This part spans the top of a baking oven's mouth, between two jambs whose inner faces are 542 mm apart. Measured from the oven's front plane and the part's underside, the front panel's return lies against the underside back to 26 mm and is riveted at 19 mm, 208 mm either side of centre. The panel's 1 mm side returns stand just inside the jambs, also back to 26 mm. The shut door leans back 15°; the top edge of its back face is 89 mm back and 21 mm down, and the part must stop the door there and cover the gap. The door presses with about 5 N. An insulation wall stands on top, 34 mm back. The chamber behind runs at 300 °C. We need 900 a year.

The part has to close the mouth's top and give the door a face to land on, so one folded piece does both. It is 2 mm S235, laser-cut and folded, welded between the jambs and painted with them in heat-resistant paint.

The flat starts 12 mm behind the front plane and runs back to about 95 mm. There it turns down into a 31 mm lip that leans 15°, parallel to the door's back. The lip ends 30 mm below the underside and laps the door by 10 mm. Overlapping metal is the seal, so there is no gasket to burn.

At each front corner a notch 2 mm wide, reaching back to 27 mm, clears the side returns by 1 mm behind and beside. Two 4.2 mm holes take the panel's 4 mm rivets.

The part in CadQuery (millimetres):

```python
"""Lintel."""

from math import cos, radians, sin, tan
import cadquery as cq

SKIN = 1
HEAVY = 2
RETURN = 26
OPEN, OPEN_TOP = 270, 882
SILL_Z, STOREY = 383, 266
LEAN, CREASE_Y, CREASE_RISE = 15, 10, 42
DOOR_H = 186
DOOR_T = 32
FRAME_FRONT = 12
LIP_LAP = 10
JAMB_X = OPEN + SKIN
RIVET_HOLE, RIVET_X, RIVET_Y = 4.2, 208, 19
SIDES = (-1, 1)

# the lower edge of a lintel's lip
lean = radians(LEAN)
door_z = SILL_Z + STOREY + CREASE_RISE - (OPEN_TOP + SKIN)
y = CREASE_Y + DOOR_T * cos(lean) + (DOOR_H - LIP_LAP) * sin(lean)
z = door_z - DOOR_T * sin(lean) + (DOOR_H - LIP_LAP) * cos(lean)

bend_y = y - z * tan(lean)
outer_y = bend_y + HEAVY * tan(radians(90 + LEAN) / 2)

result = (
    cq.Workplane("YZ")
    .polyline([
        (FRAME_FRONT, 0),
        (bend_y, 0),
        (y, z),
        (y + HEAVY * cos(lean), z - HEAVY * sin(lean)),
        (outer_y, HEAVY),
        (FRAME_FRONT, HEAVY),
    ])
    .close()
    .extrude(JAMB_X, both=True)
    .edges("|X").edges(cq.selectors.NearestToPointSelector((0, bend_y, 0)))
    .fillet(HEAVY)
    .edges("|X").edges(cq.selectors.NearestToPointSelector((0, outer_y, HEAVY)))
    .fillet(2 * HEAVY)
)

# room for the front panel's side returns
posts = (
    cq.Workplane("XY")
    .pushPoints([(s * JAMB_X, 0) for s in SIDES])
    .box(4 * SKIN, 2 * (RETURN + 1), 4 * HEAVY)
)

rivet_holes = (
    cq.Workplane("XY")
    .pushPoints([(s * RIVET_X, RIVET_Y) for s in SIDES])
    .circle(RIVET_HOLE / 2)
    .extrude(2 * HEAVY, both=True)
)

result = result.cut(posts).cut(rivet_holes)
```
